A stone mill's grinding chamber is a round space, 430 mm across and 98 mm deep, in a timber frame. This part closes one side of it between two rails. Distances are from the shaft's axis.

- The rails' faces lie 130 mm above and below. Each has two 12 mm pin holes, 31 deep, 215 mm out to the side, 25 and 73 mm from the frame's face.
- An upright M12 rod passes 272 mm out and must stay clear.
- The covering board has 9 mm holes for 8 mm coach screws, 240 mm out, 80 below and 50 above. The screws reach up to 53 mm in.
- Three places in each mill use the part, on left and right. In some the screws come from one face, in some from the other.
- The rods clamp the rails on to it. Grinding thrust bypasses it.
- Dry meal inside, a damp shed outside.
- 450 a year.

One piece has to serve left and right, so the 5.5 mm pilot holes are drilled 50 mm deep from both faces and meet in the middle. Turned round, the stile takes its screws from either side.

It is pine, sawn to 88 x 260 x 98 mm, routed to the chamber's 215 mm radius and left bare. The outer edge stands 264 mm from the axis, 2 mm clear of the rod. At mid-height 49 mm of wood is left.

The inner edge stops at 176 mm. The chamber's curve meets it 123.5 mm up, so each tip ends in a blunt face 6.5 mm high. Carried further in, the tip would thin to a feather edge that breaks.

Four 12 mm holes, 31 deep, take glued beech pins from the rails. Even at the bottom of these holes, 16 mm of wood stands between pin and chamber.

The part in OpenSCAD (millimetres):

```openscad
// Stile.

$fn = 96;

FRAME_T = 98;
CHAMBER_R = 215;
STILE_END = 130;
STILE_X = 264;
DOWEL_X = 215;
DOWEL_ZS = [25, 73];
SCREW_X = 240;
SCREW_HS = [-80, 50, 157];
PILOT = 5.5;
DOWEL_D = 12;
DOWEL_DEPTH = 31;
STILE_IN = 176;  // leaves a blunt tip where the chamber runs out

eps = 0.01;

module chamber() {
    translate([0, 0, -eps])
        cylinder(r = CHAMBER_R, h = FRAME_T + 2 * eps, $fn = 720);
}

module screws() {
    for (i = [0, 1])
        translate([-SCREW_X, SCREW_HS[i], -eps])
            cylinder(d = PILOT, h = FRAME_T + 2 * eps);
}

// a dowel hole with its drill point, bored in from the +y end
module dowel() {
    r = DOWEL_D / 2;
    bottom = STILE_END - DOWEL_DEPTH;
    rotate([-90, 0, 0])
        rotate_extrude()
            polygon([
                [0, STILE_END + 2],
                [r, STILE_END + 2],
                [r, bottom],
                [0, bottom - 0.6 * r]
            ]);
}

module stile() {
    difference() {
        translate([-STILE_X, -STILE_END, 0])
            cube([STILE_X - STILE_IN, 2 * STILE_END, FRAME_T]);
        chamber();
        screws();
        for (z = DOWEL_ZS)
            translate([-DOWEL_X, 0, z]) {
                dowel();
                mirror([0, 1, 0]) dowel();
            }
    }
}

stile();
```
